- Houses the wiring behind the connector plate at the rear of a robot's foot.
- Datum: the foot's upright rear face, on its middle line; heights from the floor.
- Front: bolts to that face with four M6, at 154 x 86 mm centred at height 64, over a 0.8 mm gasket. The foot's cable opening is 156 x 95 mm, with corners of 28 mm radius that leave metal round the screws.
- Rear: carries a flat plate, 242 x 156 mm, from height 4 to 160. Its M5 screws are at ±112 mm and at +20 mm from the middle, at heights 13 and 151.
- Inside: socket terminals reach about 10 mm in from the plate. Cables of 14.5 and 12 mm turn behind them, with slack to draw the plate out.
- Takes the pull of the cabinet's cables, and kicks. Splash, dust and weld spatter.
- Yearly need: 300.

This is an open box with one floor, so it is sand-cast in A356 round a single core, and only its two sealing faces are milled.

It is 74 mm deep, which gives the two cables room to turn behind the terminals. The side walls are about 7 mm and the front wall 6 mm, enough to take a kick. The walls lean by 1.3 degrees so that the pattern draws.

The rear is open from wall to wall, except for round posts at the six M5 threads. The four M6 screws are driven from there. The cable way in the front wall is 116 x 84 mm, smaller than the opening in the foot. This leaves 19 mm from its side edges to the screws' axes, so heads and gasket have wall to bear on.

The part in CadQuery (millimetres):

```python
"""Connector box. x runs to the rear, and the foot's rear face is at x = 249; y = 0 is its middle line, and z = 0 the floor."""

import math
import cadquery as cq

DRAFT = 1.3  # of the castings, degrees
GASKET = 0.8
PITCH = {3: 0.5, 4: 0.7, 5: 0.8, 6: 1, 8: 1.25, 10: 1.5, 14: 2}  # ISO metric coarse
CLEAR = {3: 3.4, 4: 4.5, 5: 5.5, 6: 6.6, 8: 9}  # ISO 273 medium
BASE_FLOOR = 16
NECK_END = 249
TUNNEL = (156, 96, 28)  # width, height, corner
BOX_WIDTH, BOX_Z, BOX_DEPTH, BOX_WALL = 242, (4, 160), 74, 6


def corners(width, height, centre=(0, 0)):
    return [(centre[0] + u * width / 2, centre[1] + v * height / 2) for u, v in ((1, 1), (-1, 1), (-1, -1), (1, -1))]


TUNNEL_Z = BASE_FLOOR + TUNNEL[1] / 2
NECK_SCREWS = corners(154, 86, (0, TUNNEL_Z))
BOX_FRONT = cq.Workplane("YZ", origin=(NECK_END + GASKET, 0, 0))
BOX_BACK = cq.Workplane("YZ", origin=(NECK_END + GASKET + BOX_DEPTH, 0, 0))
BOX_HEIGHT = BOX_Z[1] - BOX_Z[0]
BOX_MIDDLE = sum(BOX_Z) / 2
BOX_SCREWS = [*corners(BOX_WIDTH - 18, BOX_HEIGHT - 18, (0, BOX_MIDDLE)), (20, BOX_Z[0] + 9), (20, BOX_Z[1] - 9)]


def drawn(sketch, depth, edge):
    """A cast prism that narrows away from its face and ends with a rounded edge."""
    start = sketch.reset().faces().val().outerWire()
    inset = depth * math.tan(math.radians(DRAFT))
    end = start.offset2D(-inset, "intersection")[0].moved(cq.Location((0, 0, -depth)))
    prism = cq.Solid.makeLoft([start, end], True).moved(BOX_BACK.plane.location)
    return cq.Workplane(obj=prism).faces("<X").edges().fillet(edge)


def box_outline():
    return (
        cq.Sketch()
        .push([(0, BOX_MIDDLE)])
        .rect(BOX_WIDTH, BOX_HEIGHT)
        .reset()
        .vertices()
        .fillet(9)
    )


def box_opening():
    inset = BOX_WALL + 1
    return (
        cq.Sketch()
        .push([(0, BOX_MIDDLE)])
        .rect(BOX_WIDTH - 2 * inset, BOX_HEIGHT - 2 * inset)
        .reset()
        .push(BOX_SCREWS)
        .circle(7.5, mode="s")
        .reset()
        .clean()
        .vertices()
        .fillet(3)
    )


def box_room():
    cable_way = (
        BOX_FRONT.center(0, TUNNEL_Z)
        .rect(116, 84)
        .extrude(10, both=True)
        .edges("|X")
        .fillet(20)
    )
    return drawn(box_opening(), BOX_DEPTH - BOX_WALL, 2).union(cable_way)


box = drawn(box_outline(), BOX_DEPTH, 3).cut(box_room())

# neck screws
box = (
    box.copyWorkplane(BOX_FRONT)
    .pushPoints(NECK_SCREWS)
    .circle(CLEAR[6] / 2)
    .cutBlind(BOX_WALL + 1)
)

# plate screws, tapped M5
box = (
    box.copyWorkplane(BOX_BACK)
    .pushPoints(BOX_SCREWS)
    .cboreHole(5 - PITCH[5], 5, 12, 12 + 3 * PITCH[5])
)

result = box
```
